Each landing foot of a small aircraft is a ring that hangs under a flat motor plate. A part is needed between the two, to bed the round ring against the flat plate.

Datum: the middle of the ring's crown.

- Ring: 70 mm outside diameter, 48 mm wide, axis level.
- Plate: flat, up to 33 mm wide, with its underside 5 mm above the crown.
- Two M3 bolts pass through plate and ring, 17 mm either side of the datum along the ring's axis.
- Four M3 screws end about flush with the plate's underside, on a 24 mm square round the datum. They mustn't bear on this part.
- Landing load: up to 50 N upward through the ring.
- Grass, dust, 0 to 35 °C.
- Twelve a year, as light as possible, since they hang at the ends of long arms.

A landing load of 50 N is small; the bolts' clamping is what could crush the part. Each bolt therefore passes through an 8 mm boss with a 3.4 mm bore, which offers 41 mm² of nylon. Clamping with 500 N puts 12 MPa on it.

The rest can be hollow. Four pockets leave 1.2 mm outer walls and a 1.2 mm cross in the middle, within a block 48 x 24 mm. Its top is flat. Its underside is cut to the ring's 35 mm radius, so the height grows from 5 mm at the crown to 7.1 mm at the long edges, and the ring can't rock. Reliefs 4.5 mm wide and 1 mm deep lie under the four screw tips.

I sinter it in PA12 with the flat face down. Milling would need pockets on one side and a hollow curve on the other, for twelve small pieces.

CAD program (build123d, mm):

```python
"""Foot seat."""

from build123d import *

M3_CLEAR = 3.4
M4_CLEAR = 4.5
BOSS_D = 8
FOOT_D = 70
FOOT_L = 48
FOOT_BOLT_X = 17
SEAT_T, SEAT_W, SEAT_WALL = 5, 24, 1.2  # the hollow block between motor plate and foot
MOUNT_PITCH = 24
MOUNT_HOLES = [(x * MOUNT_PITCH / 2, y * MOUNT_PITCH / 2) for x in (-1, 1) for y in (-1, 1)]
FOOT_BOLTS = [(side * FOOT_BOLT_X, 0) for side in (-1, 1)]

with BuildPart() as seat:
    with BuildSketch(Plane.XY.offset(SEAT_T)):
        RectangleRounded(FOOT_L, SEAT_W, 4)
        with GridLocations(FOOT_L / 2 - SEAT_WALL / 2, SEAT_W / 2 - SEAT_WALL / 2, 2, 2):
            RectangleRounded((FOOT_L - 3 * SEAT_WALL) / 2, (SEAT_W - 3 * SEAT_WALL) / 2, 3, mode=Mode.SUBTRACT)
        with Locations(*FOOT_BOLTS):
            Circle(BOSS_D / 2)
            Circle(M3_CLEAR / 2, mode=Mode.SUBTRACT)
    extrude(amount=-2 * SEAT_T)
    with Locations(Plane.YZ.shift_origin((0, 0, -FOOT_D / 2))):
        Cylinder(FOOT_D / 2, 2 * FOOT_L, mode=Mode.SUBTRACT)
    with Locations(*[(x, y, SEAT_T) for x, y in MOUNT_HOLES]):  # room for the tips of the motor mount's screws
        Hole(M4_CLEAR / 2, 1)

result = seat.part
```
